Design the former that carries and insulates one coil of a 400 V servo motor. It slides outward-in onto a steel tooth 5.4 mm wide and 55 mm long, free from radius 20.1 to 32.5 mm from the motor's axis. Teeth stand 30° apart, so each coil has half the space to its neighbour. An insulating film 0.15 mm thick shuts each open side of the coil, from 4 mm before the tooth to 4 mm behind it. It is folded round the former's cheeks, by 2.1 mm at the inner and 3.6 mm at the outer one, and keeps the wire from the steel and from the next coil. The coil has 170 turns of wire 0.41 mm thick and needs 30 mm² on each side.

A steel ring, the yoke, 55 mm long, then slides over from the rear and must stop level with the tooth's front end. Its inside has twelve flats 16.2 mm wide, 32.54 mm from the axis, one over each tooth. In the middle of each flat is a dovetail groove, 4.1 mm wide at its mouth, for the tooth's tail. Behind, an insulating ring, the bar carrier, rests 6.5 mm beyond the tooth. Its foot, from radius 20.5 to 21.6 mm, reaches forward to 4.8 mm beyond the tooth and must find a rest there. The carrier has a notch 3.3 mm wide, open outward from radius 30.5 mm, centred on each tooth. The wire's free end must be held there. In front, metal begins 7 mm beyond the tooth. The winding reaches about 143 °C. We need 360,000 a year.

A thin insulator at 143 °C, made 360,000 times a year, points to injection moulding in PPS-GF40.

The tube's side walls and the cheeks are 0.95 mm, and its end walls 2 mm in front and 1.4 mm behind. The side walls thin to about 0.8 mm outward, because the tube's window is drafted for the slide that forms it. The window has 0.15 mm of play a side at its narrow end. Between the cheeks lie 10 mm of winding height. The cheeks follow the 30° sector less 0.25 mm, which gives the coil its 30 mm². The tube's corners are rounded by 1.8 mm for the wire.

The outer cheek does three further jobs. In front, a ledge 8.6 mm wide and 1.2 mm thick reaches out to radius 33.6 mm and stops the steel ring. At the rear, a bevel leads that ring in. Also at the rear, a post with a 1.6 mm neck and a 3 mm head holds the wrapped wire end and fits the notch, so it also sets the insulating ring's angle.

The model, in build123d:

```python
"""Bobbin."""

from functools import cache
from math import radians, tan
from build123d import *

TEETH = 12
STACK = 55
YOKE_IN = 32.5
TOOTH_W = 5.4
SHOE_BACK = 20.1
BOBBIN_WALL, BOBBIN_END, BOBBIN_CORNER, SLOT_GAP = 0.95, 2, 1.8, 0.25
BOBBIN_HEAD, BOBBIN_HEAD_IN, BOBBIN_LEAD = 6.5, 4.8, 0.35  # outer and inner cheek beyond the core; lead-in for the yoke
BOBBIN_PLAY, YOKE_PLAY, STACK_PLAY = 0.15, 0.3, 0.6  # beside the tooth, under the yoke, and behind the core's rear end
YOKE_STOP_W, YOKE_STOP_L, YOKE_STOP_T = 8.6, 1.4, 1.2  # the bobbin's ledge, on which the yoke stops
WIRE_POST_W, WIRE_POST_NECK, WIRE_POST_H, WIRE_POST_GAP = 3, 1.6, 1.5, 0.5  # the coil's free end is wrapped round it
BOBBIN_IN, BOBBIN_OUT = SHOE_BACK + BOBBIN_PLAY, YOKE_IN - YOKE_PLAY


def section(points, rounds=()):
    """An outline in x and z, here that of the bevel; rounds: (number of the corner, radius)."""
    with BuildSketch(Plane.XZ) as half:
        Polygon(*points, align=None)
        for k, radius in rounds:
            fillet(half.vertices().sort_by_distance((*points[k], 0))[0], radius)
    return half.sketch


SLOT_ANGLE = 180 / TEETH
TUBE_W, TUBE_L = TOOTH_W + 2 * (BOBBIN_PLAY + BOBBIN_WALL), STACK + 2 * BOBBIN_END
COIL_OUT = BOBBIN_OUT - BOBBIN_WALL


def sector_half(x):
    """Half the width that a tooth's winding may take at that radius."""
    return x * tan(radians(SLOT_ANGLE)) - SLOT_GAP


@cache
def bobbin_window():
    """The tooth's front end lies on the window's wall; all the play is at the rear."""
    with BuildPart() as window:
        with BuildSketch(Plane.YZ.offset(BOBBIN_IN)):
            with Locations((0, -STACK_PLAY / 2)):
                Rectangle(TOOTH_W + 2 * BOBBIN_PLAY, STACK + STACK_PLAY)
        extrude(amount=BOBBIN_OUT + YOKE_STOP_L - BOBBIN_IN, taper=-0.6)
    return window.part


@cache
def make_bobbin():
    """It lies along X on its tooth: x is the radius from the motor's axis, z = 0 is the middle of the tooth's length, and +Z is the front. Its outer cheek has the yoke's stop in front, and at the rear a lead-in and the wire post, which also clocks the bar carrier."""
    inner, outer = STACK / 2 + BOBBIN_HEAD_IN, STACK / 2 + BOBBIN_HEAD
    with BuildPart() as bobbin:
        for x, end, corner in ((BOBBIN_IN, inner, 1), (COIL_OUT, outer, 2)):
            with BuildSketch(Plane.XZ):
                with Locations((x + BOBBIN_WALL / 2, 0)):
                    Rectangle(BOBBIN_WALL, 2 * end)
            extrude(amount=sector_half(x), both=True, taper=0.52)
            fillet([e for e in bobbin.edges().filter_by(Axis.X) if abs(e.center().Y) > 1 and e.center().X > x], corner)
        extrude(section([(BOBBIN_OUT - BOBBIN_LEAD, -outer), (BOBBIN_OUT, -outer), (BOBBIN_OUT, 2 * BOBBIN_LEAD - outer)]), TUBE_W, both=True, mode=Mode.SUBTRACT)
        with BuildSketch(Plane.YZ.offset(BOBBIN_IN + BOBBIN_WALL / 2)):
            RectangleRounded(TUBE_W, TUBE_L, BOBBIN_CORNER)
        extrude(amount=COIL_OUT - BOBBIN_IN)
        with BuildSketch(Plane.XZ):
            with Locations((BOBBIN_OUT + YOKE_STOP_L, STACK / 2)):
                Rectangle(YOKE_STOP_L + BOBBIN_WALL / 2, YOKE_STOP_T, align=(Align.MAX, Align.MIN))
        extrude(amount=YOKE_STOP_W / 2, both=True, taper=0.52)
        add(bobbin_window(), mode=Mode.SUBTRACT)
        with BuildSketch(Plane.YZ.offset(COIL_OUT + 0.05)):
            with Locations((0, -outer)):
                Rectangle(WIRE_POST_NECK, 2 * WIRE_POST_H)
            with Locations((0, -outer - WIRE_POST_GAP)):
                RectangleRounded(WIRE_POST_W, WIRE_POST_H - WIRE_POST_GAP, 0.3, align=(Align.CENTER, Align.MAX))
        extrude(amount=BOBBIN_WALL - 0.1)
    return bobbin.part


result = make_bobbin()
```
